- One of the two long side members of a carton roller conveyor; 100 a year.
- Datum: start end and top face, which is level with the rollers' tops.
- 32 rollers, 38 mm in diameter, at 90 mm pitch, the first 70 mm from the start, axes 19 mm below the top. Each fixed axle has an M8 thread in its end and butts against the inner face.
- Outer face: five guide clamps at 110, 835, 1,195, 2,095 and 2,815 mm, each with M6 screws 37 and 72 mm down.
- Inner face: a terminal box at 1,375 mm, M4 screws 80 mm apart, 110 mm down.
- Top: a photocell at 1,285 mm, M4 screws 20 mm apart.
- Legs at 120, 870, 1,071 and 2,445 mm.
- Ends: a 3 mm steel cap is welded over each.
- People lean on it: 1 kN anywhere. Dry hall.

The fittings set the depth: rollers near the top, clamps below them, a terminal box 110 mm down. A 152.4 × 38.1 mm box section with a 3.2 mm wall takes them all and has no open edges for people to catch on.

Strength follows easily. Beyond the last leg it overhangs by 465 mm, where 1 kN gives 465 N·m, or about 12 MPa before the holes are counted; the longest span, 1,374 mm, sees less.

It is a 2,910 mm length of S235 tube, sawn and drilled in a jig. Each roller screw must clamp only the inner wall, because a screw across both would squeeze the tube. So the outer wall has a 14 mm port for the head and the inner wall a 9 mm hole.

The wall is too thin for good threads, so clamps, box and photocell get holes for blind rivet nuts. Ends and ports have their edges broken by 0.3 mm, since hands reach them. It is welded to the legs and then powder coated.

The model, in CadQuery:

```python
"""Far channel. The origin is the middle of the section at the start end; the top face lies at y = -76.2."""

import cadquery as cq

EDGE_BREAK = 0.3  # milled or brushed on the open cut edges of pieces too long to tumble, and on the ends of the frames' tubes
EYE_BOLTS = (-10, 10)
CHANNEL_W, CHANNEL_H, CHANNEL_WALL = 38.1, 152.4, 3.2
CHANNEL_FROM, CHANNEL_TO, ROLLER_TOP = -1165, 1745, 655
ROLLER_D = 38
ROLLER_PITCH = 90
FIRST_ROLLER = -1095
ROLLERS = 32
CARTON_GUIDES = {-1: (1104, (-1055, -330, 30, 930, 1650)), 1: (1386, (-1040, -240, 120, 930, 1650))}  # x, and y of the clamps
CARTON_GUIDE_Z = 738
BOX_BOLT = 40
CLEAR = {3: 3.4, 4: 4.5, 5: 5.5, 6: 6.6, 8: 9, 10: 11, 12: 13.5, 16: 17.5, 20: 22}

CAP_HEAD = {3: (5.5, 2.5), 4: (7, 3), 5: (8.5, 4), 6: (10, 5), 8: (13, 6), 10: (16, 8), 12: (18, 10), 16: (24, 14)}
RIVET_NUTS = {4: (6, 5, 11), 6: (9, 6, 14), 8: (11, 7, 17)}  # shank, where the thread starts, length


def box_tube(w, h, wall, length):
    bore = (
        cq.Workplane("XY")
        .rect(w - 2 * wall, h - 2 * wall)
        .extrude(length)
        .edges("|Z")
        .fillet(wall)
    )
    return (
        cq.Workplane("XY")
        .rect(w, h)
        .extrude(length)
        .edges("|Z")
        .fillet(2 * wall)
        .faces("<Z or >Z")
        .edges()
        .chamfer(EDGE_BREAK)
        .cut(bore)
    )


CHANNEL_BOX_Y = {-1: 210, 1: 330}
FITTINGS_Z = 545
CARTON_EYE_Y = FIRST_ROLLER + 13.5 * ROLLER_PITCH
ROLLER_Z = ROLLER_TOP - ROLLER_D / 2
CHANNEL_Z = ROLLER_TOP - CHANNEL_H / 2
CLAMP_BOLTS = (-155, -120)
CHANNEL_PORT = CAP_HEAD[8][0] + 1  # in the outer wall, for the head of each roller's screw


def along(y):
    return y - CHANNEL_FROM


# The channel's x lies across the conveyor, its y points down and its z runs along.
side = -1

outer_wall = cq.Workplane("YZ", origin=(-CHANNEL_W / 2, 0, 0))
inner_wall = cq.Workplane("YZ", origin=(CHANNEL_W / 2, 0, 0))
top_wall = cq.Workplane("XZ", origin=(0, -CHANNEL_H / 2, 0))

# The screw's head passes the outer wall and clamps the inner one.
rollers = [(CHANNEL_Z - ROLLER_Z, along(FIRST_ROLLER + k * ROLLER_PITCH)) for k in range(ROLLERS)]
ports = outer_wall.pushPoints(rollers).circle(CHANNEL_PORT / 2).extrude(CHANNEL_WALL)
screws = inner_wall.pushPoints(rollers).circle(CLEAR[8] / 2).extrude(-CHANNEL_WALL)

clamps = (
    outer_wall
    .pushPoints([(CHANNEL_Z - CARTON_GUIDE_Z - dz, along(y)) for y in CARTON_GUIDES[side][1] for dz in CLAMP_BOLTS])
    .circle(RIVET_NUTS[6][0] / 2)
    .extrude(CHANNEL_WALL)
)
eyes = (
    top_wall
    .pushPoints([(0, along(CARTON_EYE_Y + dy)) for dy in EYE_BOLTS])
    .circle(RIVET_NUTS[4][0] / 2)
    .extrude(-CHANNEL_WALL)
)
box_bolts = (
    inner_wall
    .pushPoints([(CHANNEL_Z - FITTINGS_Z, along(CHANNEL_BOX_Y[side] + dy)) for dy in (-BOX_BOLT, BOX_BOLT)])
    .circle(RIVET_NUTS[4][0] / 2)
    .extrude(-CHANNEL_WALL)
)

channel = (
    box_tube(CHANNEL_W, CHANNEL_H, CHANNEL_WALL, CHANNEL_TO - CHANNEL_FROM)
    .cut(ports)
    .faces("<X")
    .edges("%CIRCLE")
    .chamfer(EDGE_BREAK)
    .cut(screws)
    .cut(clamps)
    .cut(eyes)
    .cut(box_bolts)
)

result = channel
```
